- Lines the cable passage through the cast base of a robot arm, where two 20 mm cable bundles twist by ±180°.
- Datum: the underside of the base's ceiling, on the joint's axis, with z up.
- Above the datum the ceiling has a 68 mm bore, 24 mm long. It ends at a steel pipe with a 61 mm bore, whose lower edge the cables mustn't touch.
- Below, a split cable gland has its top face at z = -45, with a recess 78 mm across and 2 mm deep. The gland is fitted last and can hold the part up.
- The bundles leave the gland 13 mm either side of the axis.
- Load: rubbing only. Some grease.
- 50 a year.

The cables rub here at every turn of the arm, so I want a smooth plastic that doesn't mind grease. Acetal tube, turned, does that, and 50 a year wouldn't pay for a mould.

The bundles reach 13 + 10 = 23 mm from the axis. A 58 mm bore leaves them 6 mm, and is 3 mm smaller than the pipe's, so it keeps them off the pipe's edge.

Outside there are two steps. The upper one, 67.6 mm across and 23.5 mm long, slips into the ceiling's bore and ends 0.5 mm short of the pipe. The lower one, 77.6 mm across, forms a shoulder under the ceiling and stands in the gland's recess. It is 46.8 mm long in a space of 47 mm, so the gland closes without squeezing it. No screw or glue is needed. All edges have a 0.5 mm lead-in.

The part in CadQuery (millimetres):

```python
"""J1 sleeve."""

import cadquery as cq

LEAD = 0.5  # lead-in chamfer

DECK_POST = 45
GLAND_RECESS = 2
BOTTOM = 0.2 - DECK_POST - GLAND_RECESS

result = (
    cq.Workplane("XY", origin=(0, 0, BOTTOM))
    .circle(77.6 / 2)
    .extrude(-BOTTOM)
    .edges("%CIRCLE")
    .chamfer(LEAD)
    .faces(">Z")
    .workplane()
    .circle(67.6 / 2)
    .extrude(23.5)
    .faces(">Z")
    .edges()
    .chamfer(LEAD)
    .faces(">Z")
    .workplane()
    .hole(58)
    .edges("%CIRCLE")
    .edges(cq.selectors.RadiusNthSelector(0))
    .chamfer(LEAD)
)
```
